Four linkages at right angles, each with a choice of radius between about 7 and 9 mm or wider, are to be driven from one micro servo by 0.9 mm wires. The output offers a 25-tooth spline, 3.5 mm high over a Ø8.8 collar, tapering by 0.5° a side to Ø4.83 at its tip, and an M2 centre screw with a Ø4 head. In the worst case a single linkage jams and takes all of the 0.54 N·m stall torque; horns get wet, and 50,000 are made a year.

Four equal arms stand at 90°, each with holes at 6.3, 8.5 and 10.7 mm. A full disc would reach the same radius with more material and would be harder to route wires past.

The jammed linkage sizes the arm. With the load in the outer hole, 366 N·mm reaches the section beside the hub. There the arm is 4.4 mm wide and 2 mm thick, so the stress is 366/6.5 = 56 MPa. Acetal yields near 65, which is enough for a short stall but leaves little in hand. The arms start 4.6 mm wide, so that gaps remain between all four round the Ø6.9 hub.

Acetal stands water and is injection moulded with the socket's teeth in place. The socket follows the spline's taper, 0.03 mm tight and 2.7 mm deep, and the screw pulls it home without play.

CAD program (CadQuery, mm):

```python
"""Cross horn, upside down: the arms' outer face lies on z = 0, and the socket opens upwards.
SPLINE_TOP and JOURNAL_TOP are heights over the servo's base, from which the collar's top is at 26.5."""

import math
import cadquery as cq

DRAFT = 0.5
LEAD_IN = 0.2  # chamfer at the mouth of seats
BREAK = 0.1
SPLINE_TEETH = 25
SPLINE_D = 4.9
SPLINE_ROOT = 4.35
SPLINE_LAND = 0.18
SPLINE_TOP = 30
JOURNAL_TOP = 26.3
HORN_HUB_D, HORN_H, ARM_T, ARM_TIP_D = 6.9, 4.2, 2, 4
SOCKET_DEPTH, SOCKET_GRIP, HORN_HOLE, HORN_RECESS_D, HORN_RECESS_H = 2.7, 0.03, 2.3, 4.4, 0.6
LINK_HOLE, LINK_PITCH = 1, 2.2
CROSS_REACH = 10.7
CROSS_ROOT_W = 4.6


def polar(r, degrees):
    return r * math.cos(math.radians(degrees)), r * math.sin(math.radians(degrees))


def lean(height):
    """How far a drafted wall moves in over a height."""
    return height * math.tan(math.radians(DRAFT))


def spline(z, level, grip=0.0):
    """The serration of the output at height z, drawn at a level of the horn; it tapers by its draft, and a horn's socket is smaller by its grip."""
    less = 0.01 + 2 * lean(z - JOURNAL_TOP) + grip
    pitch, tip, root = 360 / SPLINE_TEETH, (SPLINE_D - less) / 2, (SPLINE_ROOT - less) / 2
    land, floor = math.degrees(SPLINE_LAND / SPLINE_D), math.degrees(SPLINE_LAND / 2 / SPLINE_ROOT)
    tooth = ((root, floor - pitch / 2), (tip, -land), (tip, land), (root, pitch / 2 - floor))
    points = [(*polar(r, k * pitch + a), level) for k in range(SPLINE_TEETH) for r, a in tooth]
    return cq.Wire.makePolygon(points, close=True)


def turned(*points):
    """A half section (radius, z) revolved about z."""
    return cq.Workplane("XZ").polyline(points).close().revolve(360, (0, 0), (0, 1))


def seat(d, mouth, floor, lead=LEAD_IN):
    """A round seat, from its chamfered mouth to its floor."""
    step = math.copysign(lead, floor - mouth)
    return turned((0, mouth), (d / 2 + lead / 2, mouth), (d / 2, mouth + step), (d / 2, floor), (0, floor))


def arms(reach, count, root_d=HORN_HUB_D):
    """Tapered arms with round tips, evenly spaced round the hub."""
    slope = math.degrees(math.acos((root_d - ARM_TIP_D) / 2 / reach))
    (rx, ry), (tx, ty) = polar(root_d / 2, slope), polar(ARM_TIP_D / 2, slope)
    arm = (
        cq.Workplane("XY")
        .moveTo(rx, -ry)
        .lineTo(reach + tx, -ty)
        .threePointArc((reach + ARM_TIP_D / 2, 0), (reach + tx, ty))
        .lineTo(rx, ry)
        .close()
        .extrude(ARM_T)
    )
    body = cq.Workplane("XY").circle(HORN_HUB_D / 2).extrude(ARM_T)
    for k in range(count):
        body = body.union(arm.rotate((0, 0, 0), (0, 0, 1), k * 360 / count))
    return body


def links(reach, holes):
    return [reach - k * LINK_PITCH for k in range(holes)]


count = 4
radii = links(CROSS_REACH, 3)

hub = turned((0, ARM_T), ((HORN_HUB_D - BREAK) / 2, ARM_T), (HORN_HUB_D / 2 - BREAK, HORN_H), (0, HORN_H))
socket = cq.Solid.makeLoft(
    [spline(SPLINE_TOP - down, HORN_H - SOCKET_DEPTH + down, SOCKET_GRIP) for down in (0, SOCKET_DEPTH)],
    ruled=True,
)

piece = (
    arms(CROSS_REACH, count, CROSS_ROOT_W)
    .union(hub)
    .cut(cq.Workplane(obj=socket))
    .cut(seat(SPLINE_D + BREAK, HORN_H, HORN_H - 1.5 * LEAD_IN))
    .cut(cq.Workplane("XY").circle(HORN_RECESS_D / 2).extrude(HORN_RECESS_H))
    .cut(cq.Workplane("XY").circle(HORN_HOLE / 2).extrude(HORN_H))
)
for r in radii:
    piece = piece.cut(cq.Workplane("XY").polarArray(r, 0, 360, count).circle(LINK_HOLE / 2).extrude(ARM_T))

result = piece
```
